Please house an air temperature and pressure sensor on the rover's front wall. It has to feel outside air, not the warmer air from the body, and snow must not fall in.

Datum: midway between two M3 × 12 wall screws, 42 mm apart on a level line, with 5 mm of metal behind. The lead comes through the wall 16 mm below the datum. Its grommet is sealed, and has a lip of 14.6 mm standing 1.5 mm out.

The sensor board is 16 × 26 × 1.6 mm, with two 2.2 × 6.5 tapping screws on its long centre line, 20 mm apart. Its socket is on the front. A 3 mm lid follows your outline and takes 2.2 × 9.5 tapping screws. Another housing begins 41 mm below the datum. Two a year, down to -30 °C.

Air needs a way in and a way out past the sensor. Three slots of 10 × 2.5 mm in the underside let it in, where falling snow can't enter. Three more, high in one side, let it out. Each set opens 75 mm².

Left bare, the side slots wouldn't keep snow out. They stand 10 mm tall in a 2.4 mm wall, so flakes that slant by more than about 14° would fall in, and at a fall of 1 m/s a breeze of 0.25 m/s is enough. A printed hood therefore covers them, 6 mm deep inside and closed all round except at its lower end, 9 mm above the datum and 2 mm below the slots. Between the ear's face and the hood's roof, 19.5 mm from the wall, that end opens 6 × 12.5 = 75 mm². The hood stands beside the lid, which stays 28 × 60 mm.

The board stands on two 6 mm bosses, with its back 8 mm from the wall, which gives its screws depth. It sits 6 mm above the datum, so the lower boss clears the 15.5 mm hole for lead and grommet.

The case is 28 × 60 mm and 21 mm deep without the lid, and ends 30 mm below the datum. Its ears are 7 mm thick, so the M3 × 12 screws reach through all 5 mm of metal.

Printed in PETG on its back, the case opens upward. Each slot is then a short 10 mm bridge that prints without support, and the hood's roof is one of 6 mm.

The model, in FreeCAD:

```python
"""Small case."""

import FreeCAD as App
import Part
from FreeCAD import Vector

BOTH = (1, -1)
CLEAR = {2.2: 2.6, 2.9: 3.3, 3: 3.4, 3.5: 4, 4: 4.5, 5: 5.5, 6: 6.6, 8: 9}  # clearance hole by screw size
PILOT = {2.2: 1.9, 2.9: 2.5, 3.5: 2.9}  # pilot hole by tapping screw size
CASE_WALL, CASE_EAR_T, CASE_LID = 2.4, 7, 3
CASE_LEAD = 15.5
SMALL_CASE = (28, 60, 24)
SMALL_EAR = (21, 0)
SMALL_SCREW = (10, 26)
AIR_BOARD, AIR_AT, AIR_BOSS = (16, 26), 6, 8
AIR_SLOT, AIR_SLOT_ZS, AIR_OUTLET_Y = (10, 2.5), (7, 12, 17), 16  # in the underside (-y) and in the -x side
AIR_HOOD, AIR_MOUTH_Y, AIR_ROOF_Z = 6, 9, 19.5  # hood over the side slots: depth inside, lower end, underside of its roof


def slab(xs, ys, zs):
    """A block between two values of x, y and z."""
    size = [b - a for a, b in (xs, ys, zs)]
    return Part.makeBox(*size, Vector(xs[0], ys[0], zs[0]))


def holes(d, points, z, depth):
    """Holes down from the level z."""
    return [Part.makeCylinder(d / 2, depth, Vector(x, y, z - depth)) for x, y in points]


def pad(width, length, radius, z, height, centre=(0, 0)):
    """A rounded rectangle, extruded from the level z."""
    block = slab(span(width, centre[0]), span(length, centre[1]), (z, z + height))
    upright = [e for e in block.Edges if abs(e.CenterOfMass.z - z - height / 2) < 1e-4]
    return block.makeFillet(radius, upright)


def corners(width, length, centre=(0, 0)):
    return [(centre[0] + a * width / 2, centre[1] + b * length / 2) for a in BOTH for b in BOTH]


def span(size, middle=0):
    return middle - size / 2, middle + size / 2


def shifted(points, by):
    return [(x + by[0], y + by[1]) for x, y in points]


SMALL_LEAD = (0, -16)
AIR_SCREWS = [(0, s * (AIR_BOARD[1] / 2 - 3)) for s in BOTH]


def lidded_case(size, ear, screw, d, lead):
    width, height, depth = size[0], size[1], size[2] - CASE_LID
    case = pad(width, height, 3, 0, depth)
    case = case.fuse(pad(2 * ear[0] + 10, 20, 4.9, 0, CASE_EAR_T, (0, ear[1]))).removeSplitter()
    case = case.cut(pad(width - 2 * CASE_WALL, 2 * screw[1] - 7, 1, CASE_WALL, depth))
    case = case.cut(pad(2 * screw[0] - 7, height - 2 * CASE_WALL, 1, CASE_WALL, depth))
    drilled = holes(PILOT[d], corners(2 * screw[0], 2 * screw[1]), depth, 10)
    drilled += holes(CLEAR[3], [(s * ear[0], ear[1]) for s in BOTH], CASE_EAR_T, CASE_EAR_T)
    drilled += holes(CASE_LEAD, [lead], CASE_WALL, CASE_WALL)
    return case.cut(drilled).removeSplitter()


def make_small_case():
    """Outside air comes in from below, passes the sensor and leaves at the side, under a hood that opens downward.

    The lead's grommet is sealed against the body's air.

    The origin is the datum, on the wall's face; y points up the wall and z out of it.
    """
    (length, width), x, y = AIR_SLOT, SMALL_CASE[0] / 2, SMALL_CASE[1] / 2
    hood, top = -x - AIR_HOOD, AIR_OUTLET_Y + length / 2
    case = lidded_case(SMALL_CASE, SMALL_EAR, SMALL_SCREW, 2.2, SMALL_LEAD)
    case = case.fuse(slab((hood - CASE_WALL, -x), (AIR_MOUTH_Y, top + CASE_WALL), (0, SMALL_CASE[2] - CASE_LID)))
    case = case.removeSplitter()
    case = case.cut(slab((hood, -x), (AIR_MOUTH_Y, top), (CASE_EAR_T, AIR_ROOF_Z)))
    for point in shifted(AIR_SCREWS, (0, AIR_AT)):
        case = case.fuse(Part.makeCylinder(3, AIR_BOSS - CASE_WALL, Vector(*point, CASE_WALL)))
    case = case.removeSplitter()
    case = case.cut(holes(PILOT[2.2], shifted(AIR_SCREWS, (0, AIR_AT)), AIR_BOSS, AIR_BOSS - 1.5))
    for z in AIR_SLOT_ZS:
        case = case.cut(slab(span(length), (-y, CASE_WALL - y), span(width, z)))
        case = case.cut(slab((hood, CASE_WALL - x), span(length, AIR_OUTLET_Y), span(width, z)))  # the lowest also dips into the hood's floor
    return case.removeSplitter()


result = make_small_case()
Part.show(result)
```
